A fast gear in a miniature servo spins on a fixed axle that hangs from the cover. Design that axle. Distances are in mm from the cover's face, along the axle towards its tip.

- Cover: aluminium, with a 2.00 mm hole, 3.1 deep.
- Gear: 0.8 mm bore, 9,200 rpm, greased. Its top face lies at 2.62 and must not rise past 2.55.
- Floor under the gear at 4.08, 0.5 thick, with a 0.8 mm hole that may steady the tip. A motor lies right behind it, at 4.58.
- A neighbouring wheel, 4.53 in radius and 5.4 away, turns between 0.40 and 1.65.
- Side loads at stall: 17 N at 3.0 and 8 N at 3.7.
- 10,000 a year.

The gear needs a hard, smooth journal and a shoulder at a set depth. Both come from one bar of 100Cr6, turned in one chucking, hardened through and ground.

The foot is 2.02 mm across and 2.3 mm long, a press fit in the 2.00 mm hole. A 2.6 mm collar, 0.2 mm thick, seats on the cover and sets the depth; it ends 0.2 mm short of the neighbouring wheel. Beside that wheel only 0.87 mm of radius is free, so the shank is 1.4 mm across and clears it by 0.17 mm. The shank ends at 2.55 mm and its shoulder holds the gear down.

The journal is 0.77 mm, for 0.03 mm of play, and reaches 4.5 mm, into the floor's hole but short of the motor. Even with no help from the tip, bending is worst where the journal leaves the shank: 17 x 0.45 + 8 x 1.15 = 17 N mm, or about 380 MPa, which hardened steel carries.

CAD program (build123d, mm):

```python
"""Gear pin. Origin: the face of the collar that seats on the cover; the tip points along z."""

from build123d import *

LEAD_IN = 0.15  # chamfer on seats and spigots
FLOAT = 0.03  # end float at a thrust face
FIRST_FACE = 0.5
SECOND_FACE = 0.7
THIRD_FACE = 1.25
WHEEL_GAP = 0.2  # between one wheel and the next above it; the end floats take 0.13 of it at most
FAST_PLAY = 0.03  # in the broached bores of the input and first gears
INPUT_BORE = 0.8
DECK_Z = 18.6
FLANGE_H = 0.2
FIRST_Z = DECK_Z + FLANGE_H + FLOAT
SECOND_Z = FIRST_Z + FIRST_FACE + WHEEL_GAP
THIRD_Z = SECOND_Z + SECOND_FACE + WHEEL_GAP
OUTPUT_Z = THIRD_Z + THIRD_FACE + WHEEL_GAP
PIN_SEAT_D = 2
PIN_FOOT_L = 2.3
PIN_FOOT_D = PIN_SEAT_D + 0.02
PIN_COLLAR_D, PIN_COLLAR_H = 2.6, 0.2
STEP_Z = OUTPUT_Z + PIN_COLLAR_H  # the cover's face, where the pin's hole begins
PIN_SHANK_D, PIN_SHANK_L = 1.4, STEP_Z - SECOND_Z
PIN_D, PIN_L = INPUT_BORE - FAST_PLAY, 4.5
UP = (Align.CENTER, Align.CENTER, Align.MIN)
DOWN = (Align.CENTER, Align.CENTER, Align.MAX)


def rim(part, z, radius):
    """The round edges of that radius at height z."""
    return [e for e in part.edges().filter_by(GeomType.CIRCLE) if abs(e.radius - radius) < 1e-4 and abs(e.arc_center.Z - z) < 1e-4]


with BuildPart() as pin:
    Cylinder(PIN_FOOT_D / 2, PIN_FOOT_L, align=DOWN)
    Cylinder(PIN_COLLAR_D / 2, PIN_COLLAR_H, align=UP)
    Cylinder(PIN_SHANK_D / 2, PIN_SHANK_L, align=UP)
    Cylinder(PIN_D / 2, PIN_L, align=UP)
    chamfer(rim(pin, PIN_L, PIN_D / 2) + rim(pin, -PIN_FOOT_L, PIN_FOOT_D / 2), LEAD_IN)

result = pin.part
```
